A round reversing and turn lamp has to sit on the rounded tail corner of a delivery vehicle. This part holds it there and closes the gap to the body.

Datum: the lamp's axis. It is level and points 21° outward from straight back. The lamp is 76 mm across. Its seat lies 14 mm behind its rim, with three M4 threads at 31 mm radius, 120° apart; behind that a 48 mm tail sticks out 12 mm. The lens domes 7 mm beyond the rim. The body is a 3 mm ABS skin with an 84 mm hole, cut straight fore and aft and centred where the axis meets the skin. There the skin faces nearly the same way as the lamp, tipped up by about 5°, but it curves off toward the side. The bezel is glued to it.

The vehicle gets pushed against walls at the depot, so the lens should not be the first thing to touch. The lamp must be replaceable, with a screwdriver that reaches it only from behind. Rain, sun and washing; 200 a year.

Seen from outside this is a low cone, about 94 mm across at its rounded rim, that flares until it meets the skin. Its foot is cut to the skin's own curve, so it closes all round although the corner is not flat. It is glued there with elastic polyurethane, and the cut leaves 0.1 mm for the film.

Inside is a cup that passes through the 84 mm hole with about 0.7 mm to spare at the closest point. Its 3 mm floor has three 4.5 mm holes for the lamp's screws, put in from behind, and a 50 mm opening for the lamp's tail. The cup seats the lamp 24 mm behind the bezel's rim, and the lamp is 14 + 7 = 21 mm tall from its seat, which leaves the top of the lens 3 mm below the rim. A wall meets nylon first.

The foot's shape belongs to this one spot on the body. A mould for 200 pieces a year would be hard to repay, so the bezel is printed in PA12 powder, which is tough and needs no draft, and then painted.

The lamp's bore allows for that. It is 76.8 mm at its narrowest, which leaves the lamp 0.4 mm a side. A print of this size may come out 0.3 mm narrow and paint takes another 0.1 mm a side, so at worst 76.8 - 0.3 - 0.2 = 76.3 mm is left for the 76 mm lamp. A closer bore of 76.1 mm could end up at 75.6 mm, and the lamp wouldn't go in.

The part in FreeCAD (millimetres):

```python
"""Right reverse bezel, drawn in its place on the vehicle: x forward, y left, z up, from the road midway between the axles.

The lamp's axis passes through BACK_LAMP, with y negative on this side, a point 7 mm outside the skin.
The turned profiles count z outward along the axis from there.
"""

import math
import FreeCAD as App
import Part
from FreeCAD import Vector

BODY = [
    (-150, -1130, 1130, 425, 60, 80),
    (60, -1192, 1190, 468, 72, 88),
    (280, -1219, 1226, 498, 84, 98),
    (500, -1218, 1226, 507, 100, 121),
    (725, -1193, 1200, 495, 128, 158),
    (950, -1146, 1155, 488, 138, 175),
    (1150, -1075, 1084, 480, 143, 181),
    (1281, -1003, 960, 449, 141, 173),
    (1334, -878, 774, 381, 133, 153),
    (1368, -544, 468, 250, 103, 112),
    (1388, -200, 200, 90, 45, 45),
    (1388, 140, -140, -63, -31, -31),
]
WALL = 3
BOND = 0.2
BACK_LAMP = (-1178, 400, 502)
LAMP_D = 76
LAMP_DEPTH = 16
TAIL_LAMP_YAW = 21
TAIL_LAMP_SINK = 7
LAMP_SCREW_R = 31


def sin(degrees):
    return math.sin(math.radians(degrees))


def cos(degrees):
    return math.cos(math.radians(degrees))


def turned(*profile):
    """Revolves (radius, z) about z; a third number rounds that corner."""
    corners = [Vector(c[0], 0, c[1]) for c in profile]
    edges = []
    here = corners[-1]
    for i, corner in enumerate(corners):
        if len(profile[i]) > 2:
            radius = profile[i][2]
            back = (corners[i - 1] - corner).normalize()
            ahead = (corners[(i + 1) % len(corners)] - corner).normalize()
            half = back.getAngle(ahead) / 2
            start = corner + back * (radius / math.tan(half))
            middle = corner + (back + ahead).normalize() * (radius / math.sin(half) - radius)
            end = corner + ahead * (radius / math.tan(half))
            edges.append(Part.LineSegment(here, start).toShape())
            edges.append(Part.Arc(start, middle, end).toShape())
            here = end
        else:
            edges.append(Part.LineSegment(here, corner).toShape())
            here = corner
    return Part.Face(Part.Wire(edges)).revolve(Vector(0, 0, 0), Vector(0, 0, 1), 360)


def ring(z, tail, nose, half, tail_corner, nose_corner):
    """The 24 control points of one row, from the nose round the left side."""

    def quarter(end, corner):
        return [(end, 0), (end - 0.08 * corner, 0.42 * half), (end - 0.3 * corner, 0.82 * half), (end - 1.1 * corner, 0.968 * half), (0.62 * end, 0.994 * half), (0.3 * end, half)]

    left = quarter(nose, nose_corner) + [(0, half)] + quarter(tail, -tail_corner)[::-1]
    return [(x, y, z) for x, y in left + [(x, -y) for x, y in left[-2:0:-1]]]


NET = [ring(*row) for row in BODY]


def surface(u, v):
    """A point of the cubic B-spline over NET."""

    def weights(t):
        return (1 - t) ** 3 / 6, (3 * t**3 - 6 * t * t + 4) / 6, (-3 * t**3 + 3 * t * t + 3 * t + 1) / 6, t**3 / 6

    i, j = math.floor(u), min(int(v), len(NET) - 4)
    terms = [(a * b, NET[j + m][(i + k - 1) % 24]) for k, a in enumerate(weights(u - i)) for m, b in enumerate(weights(v - j))]
    return Vector(*[sum(w * p[axis] for w, p in terms) for axis in range(3)])


def grid():
    """Rows of points on the surface, each with its normal."""

    def spot(u, v):
        point = surface(u, v)
        along = (surface(u + 1e-4, v) - point).normalize()
        up = (surface(u, v + 1e-4) - point).normalize()
        return point, along.cross(up).normalize()

    steps = 3
    return [[spot(i / steps, j / steps) for i in range(24 * steps)] for j in range((len(NET) - 3) * steps + 1)]


def body(depth=0):
    """All that lies deeper than this under the surface."""
    spots = grid()
    rows = [[point - normal * depth for point, normal in row] for row in spots]
    for row, z in ((rows[0], spots[0][0][0].z), (rows[-1], rows[-1][0].z)):
        row[:] = [Vector(p.x, p.y, z) for p in row]
    wires = []
    for row in rows:
        curve = Part.BSplineCurve()
        curve.interpolate(Points=row, PeriodicFlag=True, Parameters=[float(i) for i in range(len(row) + 1)])
        wires.append(Part.Wire([curve.toShape()]))
    return Part.makeLoft(wires, True, False, False, 8)


def lamp_place(lamp):
    """A place whose z points out along the lamp's axis and whose x is level."""
    way = Vector(-cos(TAIL_LAMP_YAW), -sin(TAIL_LAMP_YAW), 0)
    up = Vector(0, 0, 1)
    return App.Placement(Vector(lamp[0], -lamp[1], lamp[2]), App.Rotation(up.cross(way), up, way, "ZXY"))


def lamp_screws():
    return [(LAMP_SCREW_R * sin(angle), LAMP_SCREW_R * cos(angle)) for angle in (0, 120, 240)]


bore, sleeve = LAMP_D / 2 + 0.4, -9 - TAIL_LAMP_SINK  # the bore has room for a narrow print and for paint
outside = turned((0, sleeve), (bore, sleeve), (bore + 0.15, 1), (47, 1, 5), (78, -75), (0, -75))
room = turned((0, sleeve), (bore + 2, sleeve), (bore + 2.3, 1 - WALL), (45, 1 - WALL, 2), (74.4, -74), (0, -74))

floor, place = -TAIL_LAMP_SINK - LAMP_DEPTH, lamp_place(BACK_LAMP).toMatrix()
cup = turned((25, floor), (bore + 0.2, floor), (bore + 0.2, -1), (bore + 2.4, -1), (bore + 2, floor - WALL), (25, floor - WALL))
for x, y in lamp_screws():
    cup = cup.cut(Part.makeCylinder(4.5 / 2, WALL + 2, Vector(x, y, floor - WALL - 1)))

bezel = outside.transformed(place).cut(room.transformed(place)).cut(body(-BOND / 2))

result = bezel.fuse(cup.transformed(place))
Part.show(result)
```
